Four of these join the drive modules of a hull-climbing robot to the arms that hold its cross tubes. Take the upper inner edge of a module as datum. Its deck is tapped for two M4 screws 18 mm outward and 12 mm apart, and its side plate for two M5 screws 18 mm down and 16 mm apart. The arm is 21 mm thick with a foot 32 mm long; it stands 28 mm below the deck's top, between 25 and 46 mm inward of the module. The M5 screws come through the arm, and some arms are also held from above by two M4 screws, 30.5 and 40.5 mm inward. When the robot turns on the spot, each joint passes 410 N along the module and a twist of 74 N m about the hull's normal. It works outdoors, and 160 are used a year.

Screws alone could carry the arm, but they would also have to locate it. I make a stepped block instead: a 12 mm hook over the deck's edge sets the height, and a 10 mm tongue at the bottom gives the arm a floor to stand on. Between them, 25 mm of solid metal spaces the arm from the module.

The twist decides the side joint. The lug is 28 mm wide, so it heels on one edge with the far M5 screw 22 mm away: 74 / 0.022 = 3.4 kN, or about 240 MPa in the screw. These screws run through arm and lug into the side plate, so the lug is squeezed and needs only clearance holes for them. The hook's M4 heads are sunk 6 mm, with 6 left under them.

It is milled from 6061-T6. Both steps are cut with the end and flank of a square cutter, so their inner corners come out sharp and seat fully on the deck's edge and the arm's foot. All four corners of the frame use the same piece.

The model, in CadQuery:

```python
"""Frame lug. Hooks over the deck's edge; an arm stands on its tongue.
Drawn for the right module: x = 0 is the module's inner face, with +x outward, and z = 0 is the hull, 130 below the deck's top.
The constants in x count from the robot's middle, 178 inward of that face; only ARM_BOLT_X counts from the middle of the arm's thickness."""

import cadquery as cq

SIDES = (-1, 1)  # left, right
CLEARANCE = {2.5: 2.9, 3: 3.4, 4: 4.5, 5: 5.5, 6: 6.6, 8: 8.5}
COUNTERBORE = {4: (8, 4.4), 5: (9.5, 5.5), 6: (11, 6.5)}  # across, deep
MODULE_IN = 178
DECK_Z = 130
ARM_IN = 132
ARM_T = 21
ARM_FOOT_Z = 102
ARM_OUT, ARM_X = ARM_IN + ARM_T, ARM_IN + ARM_T / 2
ARM_BOLT_X = 5
LUG_W = 28
LUG_OUT = 204
LUG_T = 12
TONGUE_T = 10
LUG_SCREW_X = 196
LUG_SCREW_Y = 6
SIDE_BOLT_Y = 8
SIDE_BOLT_Z = 112
LUG_SCREW_SUNK = 6


top, bottom, out = DECK_Z + LUG_T, ARM_FOOT_Z - TONGUE_T, MODULE_IN
corners = [(ARM_IN, bottom), (out, bottom), (out, DECK_Z), (LUG_OUT, DECK_Z), (LUG_OUT, top), (ARM_OUT, top), (ARM_OUT, ARM_FOOT_Z), (ARM_IN, ARM_FOOT_Z)]
lug = (
    cq.Workplane("XZ")
    .polyline([(x - out, z) for x, z in corners])
    .close()
    .extrude(LUG_W / 2, both=True)
)
lug = (
    lug.copyWorkplane(cq.Workplane("XY", origin=(0, 0, top)))
    .pushPoints([(LUG_SCREW_X - out, k * LUG_SCREW_Y) for k in SIDES])
    .cboreHole(CLEARANCE[4], COUNTERBORE[4][0], LUG_SCREW_SUNK, LUG_T)
)
lug = (
    lug.copyWorkplane(cq.Workplane("YZ"))
    .pushPoints([(k * SIDE_BOLT_Y, SIDE_BOLT_Z) for k in SIDES])
    .hole(CLEARANCE[5], out - ARM_OUT)
)
lug = (
    lug.copyWorkplane(cq.Workplane("XY", origin=(0, 0, ARM_FOOT_Z)))
    .pushPoints([(ARM_X + k * ARM_BOLT_X - out, 0) for k in SIDES])
    .hole(4, TONGUE_T)
)

result = lug
```
